Please design the pawl that carries the winding stroke of a camera to its film gear and clicks back on the return.

Seen from above, with the wind shaft as datum: the driver turns clockwise and carries a 2 mm pin, 7.2 mm out. The ratchet has ten teeth with radial faces, 4.1 mm radius at the root and 5 mm at the tip. The pawl lies in a gap 1.8 mm high between driver and gear, which it shares with its coil spring of 0.2 mm wire round the pin's axis. The spring's free end comes down 1.9 mm inward of the pin and 2 mm to its clockwise side. Nothing may pass 9.8 mm from the shaft.

Someone who forces the trigger puts 1,000 N·mm on the pawl. Volume: 17,000 a year.

Of the 1.8 mm gap the pawl takes 0.8 mm, which leaves the rest for the spring. It runs ahead of its pin and pushes the tooth, so it is loaded in compression.

The tip is a radial edge 45 degrees ahead of the pin, flat against the tooth. It starts at 4.15 mm, just clear of the root, and so bears on 0.85 mm of the face. The tooth's push passes about 0.5 mm from the pin, on the side that draws the tip inward, so load can't make it jump out.

A forced pull gives 1,000/4.6 = 217 N. On 0.85 x 0.8 mm that is about 320 MPa, too much for soft steel that also has to click over edges. The pawl is stamped from C45, hardened and blackened.

The eye is 4 mm across and ends 9.2 mm from the shaft. Its bore is reamed to 2.1 mm to swing on the pin, and a 0.4 mm hole takes the spring's end.

The model, in CadQuery:

```python
"""Pawl. ."""

from math import cos, radians, sin
import cadquery as cq


def polar(r, angle, at=(0, 0)):
    return at[0] + r * cos(radians(angle)), at[1] + r * sin(radians(angle))


PAWL_R = 7.2
PAWL_SPRING_END = (-1.9, -2)

PAWL_TIP = -45

pawl = (
    cq.Workplane("XY")
    .polyline([polar(4.15, PAWL_TIP), polar(5.5, PAWL_TIP), (8, -1.6), (5.9, -0.6)])
    .close()
    .extrude(0.8)
)
pawl = pawl.union(cq.Workplane("XY").center(PAWL_R, 0).circle(4 / 2).extrude(0.8))
pawl = pawl.faces(">Z").workplane(origin=(PAWL_R, 0, 0.8)).hole(2.1)
pawl = (
    pawl.faces(">Z")
    .workplane(origin=(PAWL_R + PAWL_SPRING_END[0], PAWL_SPRING_END[1], 0.8))
    .hole(0.4)
)

result = pawl
```
